Each foam elevator half of a drone needs a hard inner end that joins it to the driven yoke and can be undone when the tail is taken off. The yoke offers a pad 10 mm long and 5 wide, centred on the hinge line with its top 2.5 mm above it, and an M2 thread in its middle; the tail is lowered onto it from above. Two 2 mm steel pins, 9 and 19 mm behind the hinge line, run on into the foam. The slot between tailplane and elevator is 6.6 mm wide, and its front wall is 8.5 mm ahead of the hinge line. The elevator is about 42 mm deep from the hinge line and swings 20° each way. A stalled servo can put 0.34 N m through one side. The need is 1,000 a year.

The foam cannot take a screw, so this lever spreads the torque over its length. It is moulded in nylon with 30 % glass, 6 mm wide to fit the slot, and follows the elevator's end back to 40 mm, where it is 3.2 mm high.

Its front is a step that comes down on the yoke's pad. The M2 screw passes through 3.9 mm of plastic and pulls the two flat faces together, so there is no play to wear. At stall the joint pries about the pad's edge, 5 mm from the screw: 340 / 5 = 68 N, well within an M2. The pins are 10 mm apart and carry 34 N each.

The step's upper front corner is cut off. That keeps the whole front within 7.9 mm of the hinge line, so it turns freely behind the wall at 8.5. Pockets from both sides leave a 1.6 mm web between the pins and behind them, which saves weight and avoids sink marks. Without draft, the 6 mm deep outline would drag in the mould. It leans in by 0.5° from the middle toward both sides, 0.03 mm at the edges; only the step's seat stays square, so that it lies flat on the pad.

CAD program (CadQuery, mm):

```python
"""Elevator root."""

import math
import cadquery as cq

DRAFT = 1  # degrees, on the pockets' walls
ELEVATOR_ROOT_W = 6
ELEVATOR_PINS = (-9, -19)
YOKE_BAR = 5
YOKE_PAD = 10
ROOT_TOP = 6.4


def box(x0, x1, y0, y1):
    return [(x0, y0), (x1, y0), (x1, y1), (x0, y1)]


def centred(length, width, x=0, y=0):
    return box(x - length / 2, x + length / 2, y - width / 2, y + width / 2)


def inset(points, d):
    """The polygon with each side moved inward by d."""
    pairs = list(zip(points, points[1:] + points[:1]))
    hand = math.copysign(1, sum(a[0] * b[1] - b[0] * a[1] for a, b in pairs))
    inward = [cq.Vector(a[1] - b[1], b[0] - a[0]).normalized() * hand for a, b in pairs]
    moves = [(m + n) * (d / (1 + m.dot(n))) for m, n in zip(inward[-1:] + inward, inward)]
    return [(u + move.x, v + move.y) for (u, v), move in zip(points, moves)]


def rim(points, z, r=0):
    """A closed wire at height z, with corners of radius r."""
    wire = cq.Wire.makePolygon([cq.Vector(x, y, 0) for x, y in points], close=True)
    if r:
        wire = wire.fillet2D(r, wire.Vertices())
    return wire.translate(cq.Vector(0, 0, z))


def drafted(points, heights, widest, draft=DRAFT, r=0):
    """A prism through the given heights whose walls lean in from the height `widest`; a negative draft leans them out."""
    slope = math.tan(math.radians(draft))
    return cq.Solid.makeLoft([rim(inset(points, slope * abs(h - widest)), h, r) for h in heights], True)


def elevator_root_moulding():
    """About the hinge line, lying flat; its step comes down on the yoke's pad, and a screw draws the two together."""
    seat, wall, half, slope = YOKE_BAR / 2, -YOKE_PAD / 2 - 0.5, ELEVATOR_ROOT_W / 2, math.tan(math.radians(0.5))
    side = [(6.4, seat), (6.4, 4.6), (4.6, ROOT_TOP), (-6, ROOT_TOP), (-40, 1.6), (-40, -1.6), (wall - 1.5, -5.3), (wall, -3), (wall, seat)]
    # The outline leans in from the middle toward both sides; only the seat stays square
    outlines = [
        rim([(x, seat if v == seat else y) for (x, y), (_, v) in zip(inset(side, slope * abs(z)), side)], z)
        for z in (-half, 0, half)
    ]
    root = cq.Workplane(obj=cq.Solid.makeLoft(outlines, True))
    pins = (
        cq.Workplane("XY")
        .pushPoints([(x, 0) for x in ELEVATOR_PINS])
        .circle(1.025)
        .extrude(ELEVATOR_ROOT_W, both=True)
    )
    root = root.cut(pins)
    for way in (1, -1):  # cored from both sides
        for plan in (centred(4.6, 5.4, -14), [(-21.7, 2.1), (-30, 1.2), (-30, -1.2), (-21.7, -2.1)]):
            pocket = drafted(plan, (way * 0.8, way * 4), way * 0.8, -DRAFT, 0.5)
            root = root.cut(cq.Workplane(obj=pocket))
    return root


def elevator_root_holes():
    return cq.Workplane("XZ", origin=(0, ROOT_TOP, 0)).circle(2.4 / 2).extrude(6, both=True)


result = elevator_root_moulding().cut(elevator_root_holes())
```
